A stepper motor with 200 steps a turn and two phases has two toothed rotor cores, one on each side of a ring magnet. Each core is 13.2 mm long: 25 of these sheets and one end sheet. Please design the sheet so that a single shape serves both cores, although the rear core's teeth must stand half a tooth from the front core's.

From the shaft's axis: the stator's bore is 32 mm, and 0.07 mm of air must remain all round after the assembled rotor is ground. The stator's teeth are 0.70 mm wide. The shaft's seat is 10.06 mm over its knurl, for a press fit. One straight keyway runs past both cores, 2.50 mm wide, with its floor 4.15 mm from the axis.

The rotor turns at up to 1,200 rpm and holds 1.1 N m. Each core is handled as one block before it is pressed on. That makes 5 million sheets a year.

Four steps for each tooth and 200 steps a turn make 50 teeth, 7.2 degrees apart. Half a tooth is then 3.6 degrees. I get it from one die by putting a tongue in the bore and the nearest tooth gap 1.8 degrees beside it. Turn a core over and its gap lies 1.8 degrees to the other side, so two cores in the same keyway differ by 3.6.

The tongue is 2.48 mm wide, which leaves 0.02 mm of play, and it clears the keyway's floor by 0.1 mm. The bore is 10 mm for the press fit.

The sheet is 0.5 mm M400-50A, stamped. The gaps are 1.3 mm wide and 0.9 mm deep, which leaves teeth of 0.70 mm to match the stator's. The finished diameter is 31.86 mm; the die leaves stock for the grinding.

Four half-sheared pegs, 1.5 mm across and 0.25 mm high on a 10 mm radius, hold a core together until it is on the shaft.

The part in CadQuery (millimetres):

```python
"""Rotor lamination."""

import cadquery as cq

SHEET_T = 0.5
LOCK_D, LOCK_H = 1.5, 0.25  # half-sheared peg that locks a sheet to the next
BORE_D, AIR_GAP = 32, 0.07
ROTOR_D = BORE_D - 2 * AIR_GAP
ROTOR_TEETH, ROTOR_GAP_W, ROTOR_GAP_DEPTH = 50, 1.3, 0.9
ROTOR_LOCKS, ROTOR_LOCK_R, ROTOR_BORE_D = 4, 10, 10
KEY_W, KEY_AT, KEY_R = 2.48, 4.25, 0.2  # tongue in the bore, on +y; the die holds its width to 0.01 either way
FIRST_GAP = 90 + 360 / ROTOR_TEETH / 4  # a quarter tooth beside the tongue: a core that is turned over stands half a tooth from the other


def interlocked(sheet, lock_r, locks):
    """A sheet with half-sheared pegs on top and their pits below."""
    pits = cq.Workplane("XY").polarArray(lock_r, 0, 360, locks).circle(LOCK_D / 2).extrude(LOCK_H)
    pegs = pits.translate((0, 0, SHEET_T))
    return sheet.cut(pits).union(pegs)


def rotor_sheet():
    gaps = (
        cq.Workplane("XY")
        .polarArray(ROTOR_D / 2, FIRST_GAP, 360, ROTOR_TEETH)
        .slot2D(2 * ROTOR_GAP_DEPTH, ROTOR_GAP_W)
        .extrude(SHEET_T)
    )
    tongue = (
        cq.Workplane("XY", origin=(0, KEY_AT, 0))
        .box(KEY_W, KEY_W, SHEET_T, centered=(True, False, False))
        .edges("|Z")
        .fillet(KEY_R)
    )
    return (
        cq.Workplane("XY")
        .circle(ROTOR_D / 2)
        .circle(ROTOR_BORE_D / 2)
        .extrude(SHEET_T)
        .cut(gaps)
        .union(tongue)
    )


result = interlocked(rotor_sheet(), ROTOR_LOCK_R, ROTOR_LOCKS)
```
